Grain for a bucket-top crusher is stored in this open-topped wall above a funnel. The funnel's rim has an inside diameter of 284.4 mm, and the wall's lower end stands 8 mm deep in it, where the two are joined. The funnel itself holds about 2 litres below that end; together they must hold at least 18. Measured from the lower end, the machine's height limit leaves 286 mm, and no part may be wider than 320 mm. People pour sacks into it, lean on it and lift the machine by its upper edge, often with bare hands. Light weight matters. Plan for 20,000 a year.

Grain hardly loads the wall: at 286 mm deep, wheat presses with about 2.2 kPa, or 0.0022 x 142 / 0.6 = 0.5 MPa round the hoop. Handling decides the shape, so I take thin DC01, 0.6 mm, and stiffen it by form.

The sheet is cropped from coil, rolled to 284 mm outside, lapped 10 mm inside and seam-welded. At 286 mm high it holds 18 litres by itself.

Three shallow beads stand out 1.2 mm. The lowest, centred at 22 mm, clears the weld; the highest, at 275 mm, stiffens the wall just under the rim. The top 4 mm are hemmed inward, which doubles the edge and leaves no sharp sheet for hands.

A wall of 0.8 mm would add a third to the weight without being needed for the grain.

The part in OpenSCAD (millimetres):

```openscad
// Hopper shell.

$fn = 180;

LAP = 10;
BEAD_W = 12;
BEAD_H = 1.2;
HOPPER_R = 142;
HOPPER_H = 286;
HOPPER_T = 0.6;
HOPPER_SEAM = 0;
HOPPER_BEADS = [22, 150, 275];
HEM = 4;
RIM_FILLET = 0.5;

BEAD_R = (pow(BEAD_W / 2, 2) + pow(BEAD_H, 2)) / (2 * BEAD_H);
BEAD_ANGLE = asin(BEAD_W / 2 / BEAD_R);
BEAD_STEPS = 8;

inside = HOPPER_R - HOPPER_T;
eps = 0.01;

// one side of the sheet, from the bottom up
function beaded_line(x, h, beads) = concat(
    [[x, 0]],
    [for (z = beads, i = [0 : BEAD_STEPS])
        let (a = BEAD_ANGLE * (2 * i / BEAD_STEPS - 1))
        [x + BEAD_H - BEAD_R + BEAD_R * cos(a), z + BEAD_R * sin(a)]],
    [[x, h]]
);

module beaded_profile(r, t, h, beads) {
    outer = beaded_line(r, h, beads);
    inner = beaded_line(r - t, h, beads);
    polygon(concat(outer, [for (i = [len(inner) - 1 : -1 : 0]) inner[i]]));
}

module rim_profile() {
    hull() {
        translate([inside - HOPPER_T, HOPPER_H - HEM])
            square([2 * HOPPER_T, HEM / 2]);
        for (x = [inside - HOPPER_T + RIM_FILLET, HOPPER_R - RIM_FILLET])
            translate([x, HOPPER_H - RIM_FILLET])
                circle(RIM_FILLET, $fn = 24);
    }
}

union() {
    rotate_extrude() {
        beaded_profile(HOPPER_R, HOPPER_T, HOPPER_H - HEM + eps, HOPPER_BEADS);
        rim_profile();  // the rim is hemmed inward
    }

    // lap, inside; it reaches halfway into the wall
    rotate([0, 0, HOPPER_SEAM])
        rotate_extrude(angle = LAP / HOPPER_R * 180 / PI)
            beaded_profile(inside + HOPPER_T / 2, 1.5 * HOPPER_T, HOPPER_H - HEM + eps, HOPPER_BEADS);
}
```
